This part seals a DN150 butterfly valve, both at the disc and at the two pipe flanges. All sizes are from the pipe's axis and the valve's mid plane.
- It sits on an iron tongue of radius 82 over 30 mm of width, then radius 85 out to 44 mm. In each face a recess 6 mm deep runs out to radius 100.
- The iron is 56 mm long and the flanges draw up to it. No other gaskets are used.
- The disc has a rounded edge of radius 75.8, about 5 mm thick. Its two hubs, 33 mm across, end flat at 74 mm above and below the axis, and turn 90 degrees there.
- Shafts of 21.95 mm pass through at top and bottom.
- Water at 2 to 70 °C and 16 bar from either side.
- It must be replaceable by hand.
- 4,000 a year.

EPDM suits water at these temperatures, and compression moulding gives the closed channel that folds over the tongue and strips off again.

The seat's radius is 75 mm, so the disc's edge presses 0.8 mm into 7 mm of rubber. The seat is 16 mm wide. From there the bore opens to radius 77.5 at the mouths, and the edge climbs on gradually.

The hubs must seal at every angle, so flats 36 mm wide lie at 73 mm, 1 mm inside the hub ends. The shaft holes are 21.4 mm and grip the shafts as a second seal.

Each lip has a crown at radius 92 that stands 1.5 mm proud of the iron. The flanges press it flat. Rubber hardly compresses, it only moves, so the lip's outer corner is cut away at the root to leave room for it.

The model, in OpenSCAD:

```openscad
// Liner. Free: its lips stand proud of the iron until the pipe flanges squeeze them.

$fn = 192;
eps = 0.01;

FACE_TO_FACE = 56;  // EN 558 series 20, over the iron, to which the pipe flanges are drawn up

// the iron tongue that the liner sits on; the rib is its middle part, of radius 82
TONGUE_R = 85;
TONGUE_W = 44;
RIB_R = 82;
RIB_W = 30;

LINER_R = 100;
MOUTH_R = 77.5;
SEAT_R = 75;
SEAT_W = 16;
FLAT_Z = 73;
FLAT_W = 36;
FLAT_LEAD = 1.5;

// the flanges press each lip's crown flat, into the room left at the lip's root
CROWN_R = 92;
CROWN = 1.5;
LIP_ROOT_R = 95;

MOUTH_Y = FACE_TO_FACE / 2 - 0.5;
LIP_Y = FACE_TO_FACE / 2 - 1.5;
GRIP = 0.6;
SHAFT_D = 22;

crown = [CROWN_R, FACE_TO_FACE / 2 + CROWN];

// A cubic Bezier curve through n steps, both ends included.
function bezier(a, b, c, d, n) = [
    for (i = [0:n]) let (t = i / n, u = 1 - t)
        u * u * u * a + 3 * u * u * t * b + 3 * u * t * t * c + t * t * t * d
];

// The lip's face rises from the mouth to the crown, level at both ends.
function lip_rise() =
    let (
        start = [MOUTH_R + 2, MOUTH_Y],
        span = crown - start,
        handle = [(span.x + span.y) / 3, 0]
    )
    bezier(start, start + handle, crown - handle, crown, 12);

// From the crown the lip rounds off to its rim; both end points are left out.
function lip_round(n = 8) =
    let (
        dx = LINER_R - crown.x,
        dy = crown.y - LIP_Y,
        r = (dx * dx + dy * dy) / (2 * dy),
        sweep = asin(dx / r)
    )
    [for (i = [1:n - 1]) let (a = sweep * i / n)
        crown + r * [sin(a), cos(a) - 1]];

// The solid of an (r, y) half outline and its mirror image, about y.
module turned(points) {
    rotate([-90, 0, 0])
        rotate_extrude()
            for (m = [0, 1])
                mirror([0, m, 0])
                    polygon(points);
}

// The waterway: the seat, a lead-in on each side, and a flat for each hub, which has its lead-ins too.
module liner_bore() {
    intersection() {
        turned([
            [0, 0], [SEAT_R, 0], [SEAT_R, SEAT_W / 2], [MOUTH_R, MOUTH_Y],
            [MOUTH_R, MOUTH_Y + eps], [0, MOUTH_Y + eps]
        ]);
        rotate([90, 0, 90])
            linear_extrude(2 * LINER_R, center = true)
                for (mx = [0, 1], my = [0, 1])
                    mirror([mx, 0, 0])
                        mirror([0, my, 0])
                            polygon([
                                [0, 0], [MOUTH_Y + eps, 0],
                                [MOUTH_Y + eps, FLAT_Z + FLAT_LEAD],
                                [MOUTH_Y, FLAT_Z + FLAT_LEAD],
                                [FLAT_W / 2, FLAT_Z], [0, FLAT_Z]
                            ]);
    }
}

difference() {
    turned(concat(
        [
            [LINER_R, LIP_Y], [LINER_R, LIP_Y - 0.5],
            [LIP_ROOT_R, TONGUE_W / 2], [TONGUE_R, TONGUE_W / 2],
            [TONGUE_R, RIB_W / 2], [RIB_R, RIB_W / 2],
            [RIB_R, 0], [0, 0], [0, MOUTH_Y]
        ],
        lip_rise(),
        lip_round()
    ));
    liner_bore();
    cylinder(d = SHAFT_D - GRIP, h = 2 * LINER_R, center = true);
}
```
